On this battery drone the crew pulls an arming plug and connects chargers through a window in each nacelle's tail. The part wanted holds the sockets behind that window. Datum: the underside of two battery bars, on the nacelle's axis.

- Window: 92 mm wide, from 21 to 79 mm below the datum. The nacelle's skin is about 100 mm from the axis there.
- The bars run toward the window, 43 mm to each side of the axis, with M3 threads 21 and 31 mm from it. They are 4 mm thick, and the batteries lie just above, so no screw may stand out of their upper face.
- A charging fuse holder hangs under one bar, from 46 mm from the axis outward. Its lugs are 3 mm thick and its body reaches 16 mm down.
- One arming socket: case 46 x 26 mm, 22 deep, screws 58 mm apart. Its loop stands 38 mm proud and must not project from the nacelle.
- Two charging sockets: cases 22 x 12 mm, 12 deep, screws 32 mm apart.
- The tail cover slides off downward past this part.
- Dew and washing water may collect while parked.
- Twenty a year.

The part is a box with a flat floor, curved edges and two hangers. Sintered PA12 makes it in one piece at twenty a year.

The floor lies 46 mm from the axis, about 54 mm below the nacelle's skin. The 38 mm loop therefore stays some 16 mm inside, where nothing catches it, but fingers still reach it. The arming socket takes the upper half of the floor and the two charging sockets lie side by side below.

The floor is 3 mm thick, with bosses behind it for the sockets' tapping screws. The side walls are 1.8 mm and follow the nacelle's curve, ending 0.8 mm inside the cover so that it slides past.

Two hangers, 14 mm wide and 7 mm thick, rise from the floor and turn in under the bars, each with two holes for the M3 threads. They leave the cover free of the plug's pull. A 4 mm hole at the lowest point drains the box.

The plugs set the hangers' thickness. A hand may push the arming plug in with some 100 N. Feet only 3 mm thick would have their middle 37.5 mm above it, and each 14 x 3 mm section would bend at 50 x 37.5 / 21 = 89 MPa, while sintered PA12 breaks at about 45 MPa. At 7 mm the most stressed section is the foot at its outer screw hole, where 10.6 mm of width is left, at 50 x 35.5 / 86.6 = 20.5 MPa. A charging plug is smaller but sits lower, 62.5 mm below the middle of the feet. Some 50 N on it puts 38 N on the nearer hanger, which gives 38 x 62.5 / 86.6 = 27 MPa. M3 x 10 screws reach 3 mm into the bars and end 1 mm short of their upper face.

The outer face of both hangers is cut back by 0.5 mm over their top 4 mm. Without that, one hanger would touch the fuse holder's lug, as both lie 46 mm from the axis.

The model, in CadQuery:

```python
"""Plug well. z points up, and the underside of the bars is at z = 307. The nacelle's axis is x = y = 0, and the window faces +y."""

import math
import cadquery as cq

CLEAR = {3: 3.4, 4: 4.5, 5: 5.5, 6: 6.6}  # ISO 273 clearance holes
PILOT = 2.3
BOSS_D = 8


def sin(degrees):
    return math.sin(math.radians(degrees))


def cos(degrees):
    return math.cos(math.radians(degrees))


WALL = 1.8
BOND = 0.3
NACELLE = [(158, 0, 84, 84), (210, 0, 95, 94), (280, 0, 105, 103), (390, 0, 115, 110), (520, 3, 121, 114), (640, 4, 124, 115), (745, 4, 124, 115)]
FLOOR_Z = 319
FLOOR_T = 8
FOAM = (14, 50, 6)
BAR_X = 43
BAR_T = 4
BAR_Z = FLOOR_Z - FLOOR_T - BAR_T
WELL_W, WELL_Z, WELL_Y, WELL_T, WELL_SCREWS = 92, (228, 286), 46, 3, (21, 31)  # the plugs' well, in the +y face of the nacelle's tail
SOCKETS = {"Arming plug": (46, 26, 22, 58), "Charging socket": (22, 12, 12, 32), "Avionics arming plug": (24, 12, 16, 36), "Avionics charging socket": (12, 7, 10, 22)}
WELL_UNITS = [("Arming plug", 0, 268), ("Charging socket", -22, 241), ("Charging socket", 22, 241)]
HANGER_T, FUSE_GAP = 7, (0.5, 4)  # the hangers bear a hand's push on the plugs; depth and height of their cut beside the fuse holder's lug


def block(x0, x1, y0, y1, z0, z1):
    return cq.Workplane("XY").box(x1 - x0, y1 - y0, z1 - z0, centered=False).translate((x0, y0, z0))


def smooth(rows, count):
    """Rows at even steps on curves that pass through the given ones and never overshoot them."""
    steps = [math.hypot(b[0] - a[0], max(abs(v - u) for u, v in zip(a[1:], b[1:]))) for a, b in zip(rows, rows[1:])]
    rates = [[(v - u) / h for u, v in zip(a, b)] for a, b, h in zip(rows, rows[1:], steps)]
    slopes = [rates[0], *([2 * p * q / (p + q) if p * q > 0 else 0 for p, q in zip(a, b)] for a, b in zip(rates, rates[1:])), rates[-1]]
    out = []
    for i in range(count):
        s, k = i * sum(steps) / (count - 1), 0
        while k < len(steps) - 1 and s > steps[k]:
            s, k = s - steps[k], k + 1
        t, h = s / steps[k], steps[k]
        out.append([(1 + 2 * t) * (1 - t) ** 2 * a + t * (1 - t) ** 2 * h * p + t * t * (3 - 2 * t) * b + t * t * (t - 1) * h * q for a, b, p, q in zip(rows[k], rows[k + 1], slopes[k], slopes[k + 1])])
    return out


def row_at(rows, z):
    fine = smooth(rows, 400)
    a, b = next(((a, b) for a, b in zip(fine, fine[1:]) if b[0] >= z), fine[-2:])
    return [u + (v - u) * (z - a[0]) / (b[0] - a[0]) for u, v in zip(a, b)]


def oval(z, centre, a, b):
    points = [cq.Vector(centre + a * cos(t), b * sin(t), z) for t in range(50, 410, 15)]
    return cq.Wire.assembleEdges([cq.Edge.makeSpline(points, periodic=True, parameters=list(range(25)))])


def oval_body(rows, wall=0.0, z0=None, z1=None, deeper=0.0):
    """A loft through rows of ellipses from z0 to z1, one wall further in (and "deeper" more at z0)."""
    fine, inner = smooth(rows, 200), []
    z0, z1 = rows[0][0] if z0 is None else z0, rows[-1][0] if z1 is None else z1
    for k, (z, centre, a, b) in enumerate(fine):
        low, high = fine[max(k - 1, 0)], fine[min(k + 1, len(fine) - 1)]
        depth = wall + deeper * (z1 - z) / (z1 - z0)
        lean = [math.hypot(1, (abs(high[i] - low[i]) + abs(high[1] - low[1]) * (i == 2)) / (high[0] - low[0])) for i in (2, 3)]
        inner.append((z, centre, a - depth * lean[0], b - depth * lean[1]))
    kept = [row_at(inner, z0), *(r for r in inner if z0 + 1 < r[0] < z1 - 0.5), row_at(inner, z1)]
    kept = [r for r in kept if min(r[2:]) > 2.5]
    return cq.Workplane(obj=cq.Solid.makeLoft([oval(*r) for r in smooth(kept, min(max(len(kept) // 6, 4), 20))]))


def well_room(width, heights, y, grow=0.0):
    """A well in the +y face, from its floor outward."""
    return (
        cq.Workplane("XZ", origin=(0, y, sum(heights) / 2))
        .rect(width + 2 * grow, heights[1] - heights[0] + 2 * grow)
        .extrude(-100)
        .edges("|Y")
        .fillet(6 + grow)
    )


def socket_screws(units):
    return [(x + side * SOCKETS[name][3] / 2, z) for name, x, z in units for side in (-1, 1)]


def socket_seats(body, units, y):
    """A cut-out for each socket in a well's floor, between the bosses for its screws."""
    screws = socket_screws(units)
    body = body.union(cq.Workplane("XZ", origin=(0, y - 1, 0)).pushPoints(screws).circle(BOSS_D / 2).extrude(9.5))
    body = body.cut(cq.Workplane("XZ", origin=(0, y + 1, 0)).pushPoints(screws).circle(PILOT / 2).extrude(12))
    for name, x, z in units:
        length, width = (size / 2 + BOND for size in SOCKETS[name][:2])
        body = body.cut(block(x - length, x + length, y - 12, y + 1, z - width, z + width))
    return body


well = well_room(WELL_W, WELL_Z, WELL_Y - WELL_T, WALL).intersect(oval_body(NACELLE, WALL + 0.8, WELL_Z[0] - 10, WELL_Z[1] + 10))
for side in (-1, 1):
    x0, x1 = side * BAR_X - FOAM[0] / 2, side * BAR_X + FOAM[0] / 2
    well = (
        well.union(block(x0, x1, WELL_Y - HANGER_T, WELL_Y, WELL_Z[1] - 14, BAR_Z))
        .union(block(x0, x1, WELL_SCREWS[0] - 5, WELL_Y, BAR_Z - HANGER_T, BAR_Z))
        .cut(block(x0 - 1, x1 + 1, WELL_Y - FUSE_GAP[0], WELL_Y + 1, BAR_Z - FUSE_GAP[1], BAR_Z + 1))
    )
    screws = cq.Workplane("XY", origin=(side * BAR_X, 0, BAR_Z)).pushPoints([(0, y) for y in WELL_SCREWS])
    well = well.cut(screws.circle(CLEAR[3] / 2).extrude(-HANGER_T))  # for M3 x 10
well = well.cut(well_room(WELL_W, WELL_Z, WELL_Y))
well = socket_seats(well, WELL_UNITS, WELL_Y)
well = well.cut(cq.Workplane("XY", origin=(0, WELL_Y + 3, WELL_Z[0] + 1)).circle(2).extrude(-5))  # drain

result = well
```
